At the tail of a robot vehicle, something must back up the charging plate when the machine pushes into its dock, and also tie the floor plate to the bridge that carries the rear casters.

Heights are from the floor, widths from the centreline. The floor plate's top is at 42.7, the bridge's underside at 155. The charging plate sits outside a 1.5 mm skin, with M4 screws at ±38, height 110, and a 19.4 mm round collar for its leads at height 88. The dock pushes with up to 100 N.

Just inside stands a laser scanner 96 tall, on a shelf 88 wide and 9.5 thick, top at 108. Its feet span 82, and it rises through a gap 88 wide in the bridge, open to the rear. It can be lifted 10 mm and must then come out backward through this part, with only the rear skin removed. The shelf needs support from here too.

Each rear caster carries up to 900 N. 100 a year.

The scanner's way out decides the shape. A closed plate would trap it, so I cut a notch 88 mm wide from the top down to a sill at 117. Lifted 10 mm off its shelf, the scanner clears the sill by 1 mm and the sides by 3.

What remains is a U, 116 mm wide, laser cut from 12.7 mm S235 and welded between floor plate and bridge. Its two horns are 14 mm wide. If both casters' 1,800 N went through them, they would see 1,800/(2 x 14 x 12.7) = 5 MPa. The shelf is welded to the inner face below the sill, from underneath only, in two runs that stop short of the hole for the leads, 0.5 mm below it. The shelf's top is level with the lower edge of the M4 holes, and a bead there would fill their threads.

The charging plate's screws go into M4 threads right through the thickness, with 5 mm of metal left between hole and sill. A 20 mm hole at height 88 takes the leads. Against 100 N from the dock the plate is far stiffer than it needs to be; the welds and the threads are what use its thickness.

The model, in OpenSCAD:

```openscad
// Charger post. It backs the charging plate against the dock's push and ties the floor plate to the bridge.
// Drawn with x across the vehicle from its centreline, y up from the floor, and z inward from the outer face.
// The rear scanner lifts over the sill between its horns and slides out, with only the rear cover off.

$fn = 96;

PLATE = 12.7;
CLEARANCE = 30;
FLOOR_TOP = CLEARANCE + PLATE;
REAR_CASTER_HEIGHT = 155;
CHARGER_Z = 110;
CHARGER_SCREW = 38;
CHARGER_LEAD = -22;
CHARGER_LEAD_HOLE = 20;
CHARGER_POST = 58;
CHARGER_SILL = 117;
REAR_SCANNER_EARS = 34;

fork = REAR_SCANNER_EARS + 10;
fork_corner = 2;
screw_hole = 4;

module fork_opening() {
    // Runs past the top of the horns, so only the corners at the sill are rounded.
    offset(r = fork_corner) offset(delta = -fork_corner)
        translate([-fork, CHARGER_SILL])
            square([2 * fork, REAR_CASTER_HEIGHT - CHARGER_SILL + 2 * fork_corner]);
}

module post() {
    linear_extrude(PLATE)
        difference() {
            translate([-CHARGER_POST, FLOOR_TOP])
                square([2 * CHARGER_POST, REAR_CASTER_HEIGHT - FLOOR_TOP]);
            fork_opening();
            translate([0, CHARGER_Z + CHARGER_LEAD])
                circle(d = CHARGER_LEAD_HOLE);
            for (x = [-CHARGER_SCREW, CHARGER_SCREW])
                translate([x, CHARGER_Z])
                    circle(d = screw_hole);
        }
}

post();
```
